A rotating-beam lidar stands on top of a round mast on a vehicle's roof. The cap closes the mast and gives the lidar a level seat with a fixed heading.

- Mast: tube, 130 mm outside and 124 mm inside, cut square.
- Clamping: four long M5 screws run down inside the mast to its foot, at ±40 mm in both directions from the axis. Their heads are 8.5 mm across and stay reachable with the lidar in place.
- Lidar: 103 mm diameter, 72 mm high, 0.83 kg. Its underside has an M6 thread in the middle and two 4 mm dowel holes at 30 mm to each side, across the vehicle. The dowels stand 4 mm proud of the cap.
- The lidar's cable stays outside the cap.
- Load: a 200 N pull on the lidar from any side.
- Full weather, sun and washing. 100 a year.

The lidar's heading and level depend on this part, so its spigot, shoulder and seat should come from one lathe job. I turn it from 6061-T6 bar and anodise it.

The rim is 130 mm across and 8 mm thick, flush with the mast, with a 3 mm chamfer that sheds water. Below it a 123.6 mm spigot enters the tube by 16 mm with 0.4 mm of play.

The M5 holes lie 56.6 mm from the axis. There the heads clear the lidar's edge by 0.8 mm and still sit on the flat inside the chamfer, and 2.5 mm of spigot remains outside the holes.

The dowel holes are reamed 4 mm and 17 mm deep, so that each pin is held over 16 mm, four diameters. A 6.6 mm hole through the middle lets the lidar's screw come up from below before the cap goes on.

A plain turned cap could neither be screwed down nor hold the lidar, so the program below drills all seven holes: four of 5.5 mm right through at ±40 mm in both directions, two of 4 mm, 17 mm deep from the top, at 30 mm to each side across the vehicle, and the 6.6 mm hole right through on the axis.

I leave the cap solid. It weighs 0.8 kg (293 cm³ × 2.7 g), the price of having no pocket to mill.

CAD program (build123d, mm):

```python
"""Mast cap."""

import math
from collections import defaultdict, namedtuple
from build123d import *

TRACK = 910
WHEEL_X = TRACK / 2
RIM_OFFSET = 35
STUD_CIRCLE = 100
WALL = 3
LAMP_DEPTH = 75
MAST_D = 130
MAST_WALL = 3
MAST_CAP = 8
MAST_SCREW = 40
LIDAR_PINS = 30
DOWEL_D = 4
TIE_BALL = (349, 108, 260)
BALL_SHANK = 27
HUB_FLANGE = 474
HUB_X1 = 484
COTTER_X = 509
COTTER_D = 4
RACK_Y = 100
RACK_Z = 260
INNER_BALL_X = 185
BRACKET_HOLE = 15
CLINCH_HOLE = 6.4


def outline(corners):
    """A flat face through corners (x, y), rounded where a corner is (x, y, radius)."""
    points, ends = [Vector(*c[:2]) for c in corners], []
    for k, corner in enumerate(corners):
        here = points[k]
        if len(corner) < 3 or not corner[2]:
            ends.append([here])
            continue
        back, on = (points[k - 1] - here).normalized(), (points[(k + 1) % len(points)] - here).normalized()
        half, r = math.radians(back.get_angle(on)) / 2, corner[2]
        ends.append([here + back * (r / math.tan(half)), here + (back + on).normalized() * (r / math.sin(half) - r), here + on * (r / math.tan(half))])
    edges = []
    for end, following in zip(ends, ends[1:] + ends[:1]):
        edges += [Edge.make_three_point_arc(*end)] if len(end) == 3 else []
        edges += [Edge.make_line(end[-1], following[0])] if (end[-1] - following[0]).length > 1e-6 else []
    face = Face(Wire(edges))
    return face if face.normal_at().Z > 0 else -face


Bore = namedtuple("Bore", "at way d depth tapped")
HOLES = defaultdict(list)  # by piece; only those of the mast cap are cut here


def screw_holes(piece):
    if HOLES[piece]:
        add([Solid.make_cylinder(h.d / 2, h.depth, Plane(h.at, z_dir=h.way)) for h in HOLES[piece]], mode=Mode.SUBTRACT)


MAST_SPIGOT = MAST_D / 2 - MAST_WALL - 0.2
MAST_LID = [(0, -16), (MAST_SPIGOT - 1, -16), (MAST_SPIGOT, -15), (MAST_SPIGOT, 0), (MAST_D / 2, 0), (MAST_D / 2, MAST_CAP - 3), (MAST_D / 2 - 3, MAST_CAP), (0, MAST_CAP)]
HOLES["Lamp bezel"].append(Bore((0, 0, -LAMP_DEPTH), (0, 0, -1), 32, WALL, False))
HOLES["Panel bracket"].append(Bore((0, 0, BRACKET_HOLE), (-1, 0, 0), CLINCH_HOLE, 2, False))
HOLES["Spindle"].append(Bore((8, 0, COTTER_X), (-1, 0, 0), COTTER_D, 16, False))
DISC_FACE = WHEEL_X + RIM_OFFSET
STUDS = [tuple(Vector(STUD_CIRCLE / 2, 0).rotate(Axis.Z, 45 + 90 * k))[:2] for k in range(4)]
HOLES["Hub"] += [Bore((x, y, HUB_X1), (0, 0, -1), 12, HUB_X1 - HUB_FLANGE, False) for x, y in STUDS]
HOLES["Brake disc"] += [Bore((x, y, DISC_FACE), (0, 0, -1), 12.5, DISC_FACE - HUB_X1, False) for x, y in STUDS]
TIE_LINE = Vector(TIE_BALL) - Vector(INNER_BALL_X, RACK_Y, RACK_Z)
TIE_ROD_L = TIE_LINE.length - 2 * BALL_SHANK
HOLES["Tie rod"] += [Bore((0, 0, z), (0, 0, way), d, 28, True) for z, way, d in ((0, 1, 12), (TIE_ROD_L, -1, 16))]
THROUGH = MAST_CAP - MAST_LID[0][1] + 1  # half a millimetre past both faces
HOLES["Mast cap"] += [Bore((a * MAST_SCREW, b * MAST_SCREW, MAST_CAP + 0.5), (0, 0, -1), 5.5, THROUGH, False) for a in (1, -1) for b in (1, -1)]  # M5 screws to the mast's foot
HOLES["Mast cap"] += [Bore((side * LIDAR_PINS, 0, MAST_CAP), (0, 0, -1), DOWEL_D, 17, False) for side in (1, -1)]  # the lidar's dowels, across the vehicle
HOLES["Mast cap"].append(Bore((0, 0, MAST_CAP + 0.5), (0, 0, -1), 6.6, THROUGH, False))  # the lidar's M6 screw, from below
profile = MAST_LID
piece = "Mast cap"

with BuildPart() as part:
    with BuildSketch(Plane.XZ):
        add(outline(profile))
    revolve(axis=Axis.Z)
    screw_holes(piece)

result = part.part
```
